Where the first sliding tube leaves the widest tube of a telescopic lamp pole, a piece is needed that stops the slide and guides a locking sleeve. Heights are from the widest tube's mouth, positive upward.

- Widest tube: 26 mm outside, plain end.
- Sliding tube: 24 mm outside, passes freely. Its guide shoes, 25.1 mm across, must be stopped at the mouth.
- Locking sleeve: its upper end stands at -29 mm when locked and rises 3 mm when released. Its bore there is 31.8 mm, widening downward by 0.55° a side.
- A pull of 40 N at the end of the slide.
- It is fitted last, after the tubes are nested, and stays on for good.
- 50,000 a year, in dry rooms.

As it goes on last and for good, I glue it: an ABS moulding that slips over the tube's end. It covers 39 mm of tube, about 3,200 mm², so a 40 N pull shears the glue at only 0.013 MPa. The bore is 26.2 mm at the mouth and widens downward, which gives draft and room for glue. The glue enters by a 5.5 mm hole in the side, centred at -20 mm. It spans -22.75 to -17.25 mm, which leaves 3.25 mm between its edge and the raised sleeve. With its centre 8 mm lower, at -28 mm, the locked sleeve would cover its lowest 1.75 mm and the released one nearly all of it, and glue there could stick the sleeve fast.

A lip 2 mm thick closes the mouth to 24.3 mm. The 24 mm tube passes, and the 25.1 mm shoes catch by 0.4 mm a side. Above the lip a rim stands 2 mm higher.

Outside, the bush is 31.5 mm across at its foot and tapers by 1° a side. The sleeve's end overlaps the lowest 10 mm with 0.25 to 0.33 mm of clearance a side, enough to steady it without rubbing all round.

The model, in CadQuery:

```python
"""Pole bush. Glued over the mouth of the widest tube. It guides the lock sleeve, and its lip stops the next tube's shoes.
Heights here are from the pole's folding pivot, upward, save PLATFORM_Z and PIVOT_Z, which are from the floor; the widest tube's mouth is at Z = 174."""

from math import radians, tan
import cadquery as cq

PLATFORM_Z = 83
PIVOT_Z = 35
DECK = PLATFORM_Z - PIVOT_Z
SLEEVE_H = 97
BUSH_D, BUSH_FROM, BUSH_TO, BUSH_LIP, GLUE_HOLE, GLUE_Z = 31.5, DECK + SLEEVE_H - 10, 178, 2, 5.5, DECK + SLEEVE_H + 9  # the glue hole clears the raised sleeve
TUBE_D = (26, 24, 22, 20, 18, 16, 14, 12)  # steps of 2 leave room for shoes and springs
TUBE_L = (168, 172, 173, 174, 175, 176, 177, 196)
SEAT_Z = 6


def slope(angle):
    return tan(radians(angle))


mouth = SEAT_Z + TUBE_L[0]
lip_top = mouth + BUSH_LIP
tube_r = (TUBE_D[0] + 0.2) / 2
lip_r = (TUBE_D[1] + 0.3) / 2
recess_r = (TUBE_D[0] + 1.5) / 2

bush = (
    cq.Workplane("XZ")
    .polyline([
        (BUSH_D / 2, BUSH_FROM),
        (BUSH_D / 2 - (BUSH_TO - BUSH_FROM) * slope(1), BUSH_TO),
        (recess_r, BUSH_TO),
        (recess_r - (BUSH_TO - lip_top) * slope(1), lip_top),
        (lip_r - BUSH_LIP * slope(1), lip_top),
        (lip_r, mouth),
        (tube_r, mouth),
        (tube_r + (mouth - BUSH_FROM) * slope(0.6), BUSH_FROM),
    ])
    .close()
    .revolve(360, (0, 0), (0, 1))
)
glue_hole = cq.Workplane("XZ", origin=(0, 0, GLUE_Z)).circle(GLUE_HOLE / 2).extrude(BUSH_D)

result = bush.cut(glue_hole)
```
